Sixty stands a year are needed to lift vibrating parts platforms 95 mm above a machine table. With the origin under the platform's centre, the table offers M6 threads at x = -53 and 67, y = ±96; it ends at x = -165, and neighbours leave 110 mm to each side. On top go the platform's four M4 feet on 130 x 100 mm, a casing held from above by four M4 screws on 300 x 100 mm, and a driver module at x = 123 with two M4 screws 110 mm apart and a 20 mm plug that points down. The platform's coils push sideways against the stand with up to 110 N at 60 Hz, and it must not swing with them.

What matters is sideways stiffness, so I fold a wide channel with two feet from 4 mm steel: one blank, four bends, no welding. Its walls run the whole 338 mm length. With the feet held flat, walls and top together give about 7,000 N/mm, so 110 N moves the top by 0.02 mm.

The channel is 170 mm wide and 214 over its feet, which stays inside the room at the sides. Centred, its end would stand at x = -169 and hang over the table's edge, so I shift it 7 mm and it ends at -162.

The open ends let the driver's cable come in underneath, to a 24 mm hole for the plug. The casing is screwed from above, where no hand reaches the back, so its four holes take clinch nuts. Zinc plating protects the steel.

The model, in build123d:

```python
"""Riser. z = 0 is its top face, under the platform's centre; the table lies at z = -95."""

from build123d import *

SIDES = (-1, 1)
CLEAR = {2.5: 2.9, 3: 3.4, 4: 4.5, 5: 5.5, 6: 6.6, 8: 9, 10: 11}  # ISO 273, medium
CLINCH_NUTS = {3: (4.2, 6.3, 1.5), 4: (5.4, 7.9, 2)}  # hole, body, height
RISER_L, RISER_W, RISER_H, RISER_T, RISER_SHIFT, RISER_FOOT = 338, 170, 95, 4, 7, 22
RISER_SCREWS = (120, RISER_W + RISER_FOOT)
CASING_SCREWS = (300, 100)
STAGE_FEET = (130, 100)
DRIVER_X = 123
DRIVER_SCREWS = 110
X = Vector(1, 0, 0)
Z = Vector(0, 0, 1)
UP = (Align.CENTER, Align.CENTER, Align.MIN)


def facing(point, way, x_dir=None):
    """A place whose z points along way; if that is level, its y points up."""
    way = Vector(way).normalized()
    return Location(Plane(Vector(point), x_dir or (X if abs(way.Z) > 0.999 else Z.cross(way)), way))


def grid(dx, dy, at=(0, 0)):
    return [(at[0] + i * dx / 2, at[1] + j * dy / 2) for i in SIDES for j in SIDES]


def level(points, z):
    return [(x, y, z) for x, y in points]


def pegs(points, way, d, length, mode=Mode.ADD):
    with Locations(*[facing(p, way) for p in points]):
        Cylinder(d / 2, length, align=UP, mode=mode)


def holes(points, way, d, depth):
    pegs(points, way, d, depth, Mode.SUBTRACT)


def prism(points, plane, amount, mode=Mode.ADD, both=False):
    """Extrudes a polygon, whose corners may carry a radius as their third number."""
    extrude(plane * rounded_polygon(points), amount=amount, dir=plane.z_dir, mode=mode, both=both)


def rounded_polygon(points):
    with BuildSketch(mode=Mode.PRIVATE) as shape:
        corners = [p[:2] for p in points]
        turning = sum(a[0] * b[1] - a[1] * b[0] for a, b in zip(corners, corners[1:] + corners[:1]))
        Polygon(*(corners if turning > 0 else corners[::-1]), align=None)
        for p in points:
            if len(p) > 2 and p[2]:
                fillet(shape.vertices().sort_by_distance((p[0], p[1], 0))[0], p[2])
    return shape.sketch


def folded(points, t, radius=None):
    """The section of a folded sheet: one face runs through points, the metal lies to its left, and each bend has this inside radius."""
    radius, p = radius or t, [Vector(*q) for q in points]
    left = [Z.cross(b - a).normalized() for a, b in zip(p, p[1:])]
    near, far = [(*points[0], 0)], [(*tuple(p[0] + left[0] * t)[:2], 0)]
    for corner, a, b in zip(p[1:], left, left[1:]):
        inward = a.cross(b).Z > 0
        near.append((corner.X, corner.Y, radius + t * inward))
        far.append((*tuple(corner + (a + b) * (t / (1 + a.dot(b))))[:2], radius + t * (not inward)))
    return near + [(*points[-1], 0), (*tuple(p[-1] + left[-1] * t)[:2], 0)] + far[::-1]


half, foot = RISER_W / 2, RISER_W / 2 + RISER_FOOT
with BuildPart() as riser:
    section = [(foot, RISER_T - RISER_H), (half, RISER_T - RISER_H), (half, 0), (-half, 0), (-half, RISER_T - RISER_H), (-foot, RISER_T - RISER_H)]
    prism(folded(section, RISER_T), Plane.YZ.offset(RISER_SHIFT), RISER_L / 2, both=True)
    holes(level(grid(*RISER_SCREWS, (RISER_SHIFT, 0)), -RISER_H), Z, CLEAR[6], RISER_T)
    holes(level(grid(*STAGE_FEET), 0), -Z, CLEAR[4], RISER_T)
    holes(level(grid(*CASING_SCREWS), 0), -Z, CLINCH_NUTS[4][0], RISER_T)
    holes([(DRIVER_X, s * DRIVER_SCREWS / 2, 0) for s in SIDES], -Z, CLEAR[4], RISER_T)
    holes([(DRIVER_X, 0, 0)], -Z, 24, RISER_T)

result = riser.part
```
